A drone's landing leg swings 90° on this pin thousands of times, in dust and damp grass. The pin passes through a fixed stem 11.6 mm wide, reamed to 3.97 mm, and through the leg's two cheeks outside it, reamed to 4.05 mm, whose outer faces are 19.24 mm apart. On one side a spring washer, 8 mm across and 0.7 mm thick when pressed, takes up the rattle and needs something to push against. A hard landing loads the pin across its axis with about 750 N, shared by the two cheeks. The leg must come off for repair without damage to stem or cheeks. 6,000 are needed a year.

The pin should stay still in the stem and let the leg turn, so its diameter is 4.00 mm: 0.03 mm tight in the stem and 0.05 mm free in the cheeks. Ground 304 bar already has that size and resists damp, so only the ends and grooves are turned.

Shear is 30 MPa, but bending is up to 375 N x 4.9 mm / 6.3 mm³ = 290 MPa, so the bar must be cold-drawn.

A head would allow removal from one side only and need thicker bar. Instead there is a groove for a standard clip near each end, 3.2 mm across and 0.65 mm wide, and the pin is the same both ways round. The grooves start 9.98 mm from the middle. With the pin set 0.35 mm to one side, one clip touches its cheek and the other leaves 0.7 mm for the washer. 

At 24 mm long, 1.4 mm of metal stays beyond each groove, and 0.3 mm chamfers lead the pin in.

The model, in OpenSCAD:

```openscad
// Pivot pin.

$fn = 96;

STEM_HALF = 5.8;
CHEEK = 3.7;
PIN_D = 4;

FORK_GAP = STEM_HALF + 0.12;
WASHER_GAP = 0.7;  // a wave washer under one clip presses the leg against the other clip, so that it doesn't rattle

// grooves for DIN 6799 clips
PIN_LENGTH = 24;
GROOVE_D = 3.2;
GROOVE_WIDE = 0.65;
PIN_CHAMFER = 0.3;
GROOVE_AT = round((FORK_GAP + CHEEK + WASHER_GAP / 2 + 0.01) * 100) / 100;  // from the middle

end = PIN_LENGTH / 2;
r = PIN_D / 2;

// (radius, height) points of the upper half
half = [
    [r, GROOVE_AT],
    [GROOVE_D / 2, GROOVE_AT],
    [GROOVE_D / 2, GROOVE_AT + GROOVE_WIDE],
    [r, GROOVE_AT + GROOVE_WIDE],
    [r, end - PIN_CHAMFER],
    [r - PIN_CHAMFER, end],
    [0, end]
];

module pin() {
    rotate_extrude()
        polygon(concat(
            [for (i = [len(half) - 1 : -1 : 0]) [half[i][0], -half[i][1]]],
            half
        ));
}

pin();
```
